- Tray of a welding robot's wire feeder; everything inside is fixed to it.
- Datum: front wall's outer face, floor's underside, robot's mid-plane; x back, z up.
- Four insulating Ø11 bushes through the floor: x 46 and 282, y −42 and 32.
- Wire drive: four M5 from below, x 86 and 206, y −20 and 30.
- Front: torch socket at y −30, z 86, collar Ø36, four M4 at ±17 and ±22; M20 control socket at y 38, z 25.
- Rear: M20 fittings at (y, z) −30, 86; 6, 54; −42, 34.
- Hood and door over it: 308 mm long; inside 129 wide, 190 high, top corners R14.5. Three M4 on the +y side, x 64, 154, 244, z 15. The door's latch hangs down to z 23 on the other side and grips 3 mm.
- The torch cable pulls the socket with up to 100 N.
- Corner gussets, 50 × 170 mm, get welded in.
- 400 a year.

Floor, two end walls and two low lips fold up from one blank of 1.52 mm DC01 steel. The end walls carry the sockets and give the hood its shape: 190 mm high, with rounded top corners.

The torch cable is the hard load. On the front wall alone, 100 N at 86 mm above the fold would bend 129 mm of sheet by 100 × 86³ / (3 × 210,000 × 37.6) = 2.7 mm. So both long sides get lips 26 mm high, and the gussets tie each end wall to them.

The lips do more. One takes three pressed-in M4 nuts for the hood, in 5.4 mm holes. The other ends 3 mm above the latch's lower end, which hooks behind it.

Floor holes of 11.3 mm let the insulating bushes through. The socket's hole is 36.5 mm, 0.25 mm clear of the collar all round. Reliefs at the four corners keep the bends of lips and walls apart.

CAD program (build123d, mm):

```python
"""Feeder chassis. The brief's datum lies at x 80, z 120 here; y is the same."""

import math
from collections import namedtuple
from build123d import *

Screws = namedtuple("Screws", "way at points m length grip fine", defaults=(None,))  # heads bear at "at"; the thread begins "grip" lower
CLEARANCE = {3: 3.4, 4: 4.5, 5: 5.5, 6: 6.6, 8: 9, 10: 11}
WASHER = {5: (5.3, 10, 1), 6: (6.4, 12, 1.6), 8: (8.4, 16, 1.6), 10: (10.5, 20, 2)}
COUNTERBORE = {3: 6.5, 4: 8, 5: 10, 6: 11, 8: 15}
ACROSS = {"X": Plane.YZ, "Y": Plane.XZ, "Z": Plane.XY}


def polar(radius, angle, centre=(0, 0)):
    return centre[0] + radius * math.cos(math.radians(angle)), centre[1] + radius * math.sin(math.radians(angle))


def corners(u0, u1, v0, v1):
    return [(u0, v0), (u1, v0), (u1, v1), (u0, v1)]


def oblong(u0, u1, v0, v1, r):
    return [(u, v, r) for u, v in corners(u0 + r, u1 - r, v0 + r, v1 - r)]


def shifted(items, du, dv):
    return [(u + du, v + dv, *rest) for u, v, *rest in items]


def inset(outline, by):
    return [(u, v, r - by) for u, v, r in outline]


def sense(way):
    return -1 if way[0] == "-" else 1


def point(axis, at, uv=(0, 0)):
    u, v = uv[:2]
    return {"X": Vector(at, u, v), "Y": Vector(u, at, v), "Z": Vector(u, v, at)}[axis[-1]]


def across(axis, at):
    return Plane(point(axis, at), ACROSS[axis[-1]].x_dir, ACROSS[axis[-1]].z_dir)


def facing(way, at, uv=(0, 0)):
    """A place whose z looks the given way."""
    return Plane(point(way, at, uv), ACROSS[way[-1]].x_dir, point(way, sense(way))).location


def spots(way, at, points):
    return [facing(way, at, uv) for uv in points]


def below(feature, depth):
    """The coordinate that lies so deep under a feature's face."""
    return feature.at - sense(feature.way) * depth


def arcs(outline):
    """For each circle of an outline: where the line arrives, the middle of its arc, where the line leaves, and r."""
    normals = []
    for (u0, v0, r0), (u1, v1, r1) in zip(outline, outline[1:] + outline[:1]):
        normals.append(math.degrees(math.atan2(v1 - v0, u1 - u0) - math.acos((r0 - r1) / math.hypot(u1 - u0, v1 - v0))))
    out = []
    for k, (u, v, r) in enumerate(outline):
        first, last = normals[k - 1], normals[k]
        sweep = (last - first) % 360 if r > 0 else -((first - last) % 360)
        out.append((*(polar(r, a, (u, v)) for a in (first, first + sweep / 2, last)), r))
    return out


def contour(outline):
    """The face inside an outline."""
    if len(outline) == 1:
        return Face(Wire.make_circle(outline[0][2], Plane(outline[0][:2])))
    bends, edges = arcs(outline), []
    for this, following in zip(bends, bends[1:] + bends[:1]):
        edges += [Edge.make_three_point_arc(*this[:3]), Edge.make_line(this[2], following[0])]
    return Face(Wire(edges))


def prism(outline, axis, low, high):
    return Solid.extrude(across(axis, low) * contour(outline), point(axis, high - low))


def holes(way, at, points, d, depth):
    with Locations(*spots(way, at, points)):
        Cylinder(d / 2, depth, align=(Align.CENTER, Align.CENTER, Align.MAX), mode=Mode.SUBTRACT)


def pass_through(screws, head_room=0):
    """Clearance holes, and counterbores if the heads are sunk."""
    holes(screws.way, screws.at, screws.points, CLEARANCE[screws.m], screws.grip)
    if head_room:
        holes(screws.way, below(screws, -head_room), screws.points, COUNTERBORE[screws.m], head_room)


def block(x, y, z):
    return Solid.make_box(x[1] - x[0], y[1] - y[0], z[1] - z[0], Plane((x[0], y[0], z[0])))


def folded(axis, length, u, v, thick, radius):
    """Sheet bent round a rectangle; a piece keeps those of its sides that it has."""
    shape = oblong(*u, *v, radius + thick)
    return prism(shape, axis, *length) - prism(inset(shape, thick), axis, *length)


THIN = 1.52
HEAVY = 4.76
FEEDER_X, FEEDER_Y, FEEDER_Z, FEEDER_EDGE, FEEDER_LIP, FEEDER_BEND = (80, 388), (-72, 60), (120, 312), 16, 26, 1.5  # outside of hood and door, and their edges' radius; the lips' height; the bends' inner radius
FEEDER_FLOOR, HOOD_PLAY = FEEDER_Z[0] + THIN, 0.2
WIRE_LINE = (-30, 206)
SOCKET_COLLAR = (36, 8)
SOCKET_SCREWS = Screws("+X", FEEDER_X[0] + THIN, shifted(corners(-17, 17, -22, 22), *WIRE_LINE), 4, 6, THIN)
CONTROL_SOCKET = (38, 145)
FITTING_HOLE = 20.5
VALVE_AT, POWER_AT = (6, 174), (-42, 154)  # on the rear wall, with the wire inlet
FEEDER_SCREWS = Screws("+Y", FEEDER_Y[1], [(x, FEEDER_Z[0] + 15) for x in (144, 234, 324)], 4, 8, 2 * THIN + HOOD_PLAY)
DRIVE_SCREWS = Screws("-Z", FEEDER_Z[0], corners(166, 286, -20, 30), 5, 8, THIN)
SHELF_TOP = 100
BUSH_D = 11
BUSH_THICK = 2
FEEDER_BOLTS = Screws("+Z", FEEDER_FLOOR + BUSH_THICK + WASHER[8][2], corners(126, 362, -42, 32), 8, 45, FEEDER_FLOOR + BUSH_THICK + WASHER[8][2] - SHELF_TOP + HEAVY)
CLINCH_HOLE = 5.4

(x0, x1), (z0, z1), inside, relief = FEEDER_X, FEEDER_Z, THIN + HOOD_PLAY, FEEDER_BEND + 2 * THIN
y0, y1 = FEEDER_Y[0] + inside, FEEDER_Y[1] - inside
wall = inset(oblong(*FEEDER_Y, 0, z1, FEEDER_EDGE), inside)
with BuildPart() as chassis:
    add(folded("Y", (y0 + relief, y1 - relief), FEEDER_X, (z0, z1), THIN, FEEDER_BEND))
    add(folded("X", (x0 + relief, x1 - relief), (y0, y1), (z0, z1), THIN, FEEDER_BEND))
    add(block(FEEDER_X, FEEDER_Y, (z0, z0 + FEEDER_LIP)), mode=Mode.INTERSECT)
    for end in ((x0, x0 + THIN), (x1 - THIN, x1)):
        add(prism(wall, "X", *end) & block(end, FEEDER_Y, (z0 + relief, z1)))
    holes("-X", x0, [WIRE_LINE], SOCKET_COLLAR[0] + 0.5, THIN)
    holes("-X", x0, [CONTROL_SOCKET], FITTING_HOLE, THIN)
    holes("+X", x1, [WIRE_LINE, VALVE_AT, POWER_AT], FITTING_HOLE, THIN)
    holes("+Y", y1, FEEDER_SCREWS.points, CLINCH_HOLE, THIN)
    holes("-Z", z0, FEEDER_BOLTS.points, BUSH_D + 0.3, THIN)
    pass_through(SOCKET_SCREWS)
    pass_through(DRIVE_SCREWS)

result = chassis.part
```
